Turning tower that carries a robot's intake arm. Datum: turret axis at deck level; z up, y across, mm.

- Below: a roller ring's inner race, top face at z 23, bore 20, six M3 on a 28 circle. Its outer race stands still. Just under the bore a servo's disc turns the tower: face at z 11, four M3 on a 14 circle.
- Arm's shaft: across, at z 94, in two flanged bearings 8 × 14 × 5. Their inner rings face each other at y ±26.2.
- Motor: 36 across, 116 long, 0.44 kg, axis at z 64, its face at y 32.5. Register 12, four M4 on a 16 square. A pinion on it drives the arm's gear.
- Shoulder torque at stall: 8.6 N m. Rubber stops 28 from the axis catch the arm at 0 and 170 degrees: about 310 N.
- Home switch at (−31, 6, 75).
- One a year, indoors, with knocks.

Bearings, motor, stops and turret all have to keep their places to each other, so they share one sintered PA12 piece. The two bearing seats are reamed in line.

A spigot, 19.8 mm across, goes down through the ring's bore to the servo's disc. Beside it only a low step rests on the inner race. The 100 mm disc above starts at z 24, clear of the outer race.

On the disc stands a hollow box, 86 × 54 mm with 2.5 mm walls, and two cheeks 6 mm thick and 53 mm apart. The cheeks hold the arm's bearings. One also holds the motor, with a round register that keeps the gears' centres 30 mm apart. Holes of 8 mm through the other cheek let a key reach the motor's screws.

Blocks on the box carry the rubber stops and the switch. The ring's screws sit in a recess, reached from above between the cheeks.

CAD program (FreeCAD, mm):

```python
"""Intake tower."""

import math
import FreeCAD as App
import Part
from FreeCAD import Vector

CLEAR = {3: 3.4, 4: 4.5}  # clearance holes for M3 and M4
EDGE = 0.5
LEAD_IN = 0.4
TAPPING_PILOT = 2.3  # for 2.9 thread-forming screws
BEARING_D, BEARING_WIDTH, BEARING_FLANGE, BEARING_LIP = 14, 5, 15.6, 1
RING_BORE = 20
RING_SPLIT = 41.5
RING_WIDTH = 12
RING_INNER_CIRCLE = 28
NYLON_PRESS = 0.04
MOTOR_PILOT = 12
MOTOR_SQUARE = 16
MOTOR_REGISTER = MOTOR_PILOT + 0.2
HORN_CIRCLE = 14
SWITCH_HOLES = [(-7.5, 0), (7.5, 0)]
PLATE = 3
DECK_Z = 89
DECK_TOP = DECK_Z + PLATE
SHOULDER_Z = 186
ARCH_DROOP = 1.5
TOP_HALF = 17
TOWER_R, TOWER_BASE, TOWER_BODY, TOWER_WALL = 50, 30, (86, 54, 60), 2.5
RING_SEAT = 11
TOWER_FLOOR = 6
TOWER_SINK = 2
CHEEK_IN, CHEEK, CHEEK_HALF, SLEEVE_HALF = 26.5, 6, 20, 26.2
CHEEK_OUT = CHEEK_IN + CHEEK
SHOULDER_MODULE = 1.5
GEAR_TEETH = 23
PINION_TEETH = 17
ROOT_HALF = TOP_HALF - 2
SHOULDER_UP = SHOULDER_Z - DECK_TOP
PINION_UP = SHOULDER_UP - SHOULDER_MODULE * (GEAR_TEETH + PINION_TEETH) / 2
SHOULDER_RANGE, STOP_AT, STOP_PAD, STOP_PRESS, SHOULDER_SWITCH = [0, 170], (28, 12), 3, 0.5, (-31, 6, 75)
UP = App.Rotation()
DOWN = App.Rotation(Vector(1, 0, 0), 180)
NORTH = App.Rotation(Vector(1, 0, 0), -90)
SOUTH = App.Rotation(Vector(1, 0, 0), 90)


def polar(radius, degrees):
    return radius * math.cos(math.radians(degrees)), radius * math.sin(math.radians(degrees))


def at(x, y, z, way=UP):
    return App.Placement(Vector(x, y, z), way)


def turn(degrees):
    return at(0, 0, 0, App.Rotation(Vector(0, 0, 1), degrees))


def spots(points, z, way=UP):
    return [at(x, y, z, way) for x, y in points]


def within(frames, places):
    return [frame * place for frame in frames for place in places]


MOTOR_HOLES = [(x * MOTOR_SQUARE / 2, y * MOTOR_SQUARE / 2) for x in (-1, 1) for y in (-1, 1)]
HORN_HOLES = [polar(HORN_CIRCLE / 2, a) for a in range(0, 360, 90)]
RING_INNER_HOLES = [polar(RING_INNER_CIRCLE / 2, a) for a in range(30, 360, 60)]
SHOULDER_AXIS, SHOULDER_MOTOR = at(0, 0, SHOULDER_UP, SOUTH), at(0, CHEEK_OUT, PINION_UP, SOUTH)
STOP_PADS = [SHOULDER_AXIS * turn(angle - ARCH_DROOP) * at(STOP_AT[0], side * (ROOT_HALF + STOP_PAD - STOP_PRESS), STOP_AT[1], way)
             for angle, side, way in zip(SHOULDER_RANGE, (-1, 1), (SOUTH, NORTH))]


def block(x0, x1, y0, y1, z0, z1):
    return Part.makeBox(x1 - x0, y1 - y0, z1 - z0, Vector(x0, y0, z0))


def rounded_block(length, width, z0, z1, radius):
    box = block(-length / 2, length / 2, -width / 2, width / 2, z0, z1)
    return box.makeFillet(radius, [e for e in box.Edges if e.BoundBox.ZLength > 1])


def bore(shape, places, d, depth):
    for place in places:
        tool = Part.makeCylinder(d / 2, depth, Vector(0, 0, -depth))
        shape = shape.cut(tool.transformed(place.toMatrix()))
    return shape


def lead_in(shape, places, d, size=LEAD_IN):
    for place in places:
        tool = Part.makeCone(d / 2, d / 2 + size, size, Vector(0, 0, -size))
        shape = shape.cut(tool.transformed(place.toMatrix()))
    return shape


def bearing_seat(shape, places, depth, d=BEARING_D):
    shape = bore(shape, places, d - NYLON_PRESS, depth)
    return lead_in(shape, places, d - NYLON_PRESS)


SHOULDER_BEARINGS = within([SHOULDER_AXIS], [at(0, 0, s * (SLEEVE_HALF + BEARING_WIDTH - BEARING_LIP), way) for s, way in ((1, UP), (-1, DOWN))])
SHOULDER_SWITCH_SEAT = at(*SHOULDER_SWITCH) * turn(90)


def make_intake_tower():
    """The upper tier: it is screwed to the roller ring's inner race, and its spigot reaches down to the turret servo's horn."""
    length, width, height = TOWER_BODY
    lid, race = TOWER_BASE - TOWER_FLOOR, RING_SEAT + RING_WIDTH

    spigot = Part.makeCylinder(RING_BORE / 2 - 0.1, lid - RING_SEAT, Vector(0, 0, RING_SEAT))
    spigot = spigot.makeChamfer(EDGE, [e for e in spigot.Edges if e.CenterOfMass.z < RING_SEAT + 0.01])
    step = Part.makeCylinder(RING_SPLIT / 2 - 2, lid - race, Vector(0, 0, race))
    disc = Part.makeCylinder(TOWER_R, TOWER_FLOOR, Vector(0, 0, lid))

    body = rounded_block(length, width, TOWER_BASE, height, 10)
    body = body.makeFillet(3, [e for e in body.Edges if e.BoundBox.ZMin > height - 0.01])
    body = body.cut(rounded_block(length - 2 * TOWER_WALL, width - 2 * TOWER_WALL, TOWER_BASE, height - 4, 8))
    tower = disc.fuse(step).fuse(spigot).fuse(body)

    top = SHOULDER_UP + TOP_HALF
    for y in (-CHEEK_OUT, CHEEK_IN):
        cheek = block(-CHEEK_HALF, CHEEK_HALF, y, y + CHEEK, lid, top)
        corners = [e for e in cheek.Edges if e.CenterOfMass.z > top - 0.01 and abs(e.CenterOfMass.x) > 1]
        tower = tower.fuse(cheek.makeFillet(8, corners))
    for x in (-15, 15):
        points = [(-CHEEK_OUT, TOWER_BASE), (-CHEEK_OUT - 6, TOWER_BASE), (-CHEEK_OUT, SHOULDER_UP - 14)]
        profile = Part.makePolygon([Vector(x - 2, y, z) for y, z in points + points[:1]])
        tower = tower.fuse(Part.Face(profile).extrude(Vector(4, 0, 0)))  # ribs
    tower = tower.removeSplitter()
    tower = tower.cut(block(-CHEEK_HALF + 1, CHEEK_HALF - 1, -CHEEK_IN, CHEEK_IN, TOWER_BASE + 8, height))

    for pad in STOP_PADS:
        post = block(-6.5, 6.5, -6.5, 6.5, 0, pad.Base.z - height + 2)
        tower = tower.fuse(post.transformed(pad.toMatrix()))
    seat = block(-12, 12, -5.5, 5.5, height - 1 - SHOULDER_SWITCH[2], 0)
    tower = tower.fuse(seat.transformed(SHOULDER_SWITCH_SEAT.toMatrix())).removeSplitter()

    flip = at(0, 0, 0, DOWN)
    tower = bearing_seat(tower, SHOULDER_BEARINGS, BEARING_WIDTH)
    tower = bore(tower, within(SHOULDER_BEARINGS, [flip]), BEARING_FLANGE + 1, CHEEK)
    tower = bore(tower, [SHOULDER_MOTOR * flip], MOTOR_REGISTER, CHEEK)
    tower = bore(tower, within([SHOULDER_MOTOR], spots(MOTOR_HOLES, CHEEK)), CLEAR[4], CHEEK)
    tower = bore(tower, within([SHOULDER_MOTOR], spots(MOTOR_HOLES, 2 * CHEEK_OUT)), 8, CHEEK)  # ways in for the motor's screws
    tower = bore(tower, spots(RING_INNER_HOLES + HORN_HOLES, TOWER_BASE), CLEAR[3], TOWER_BASE)
    tower = bore(tower, [at(0, 0, TOWER_BASE)], RING_INNER_CIRCLE + 7, TOWER_SINK)
    tower = bore(tower, within([SHOULDER_SWITCH_SEAT], spots(SWITCH_HOLES, 0)), TAPPING_PILOT, 7.5)
    return tower.removeSplitter()


result = make_intake_tower()
Part.show(result)
```
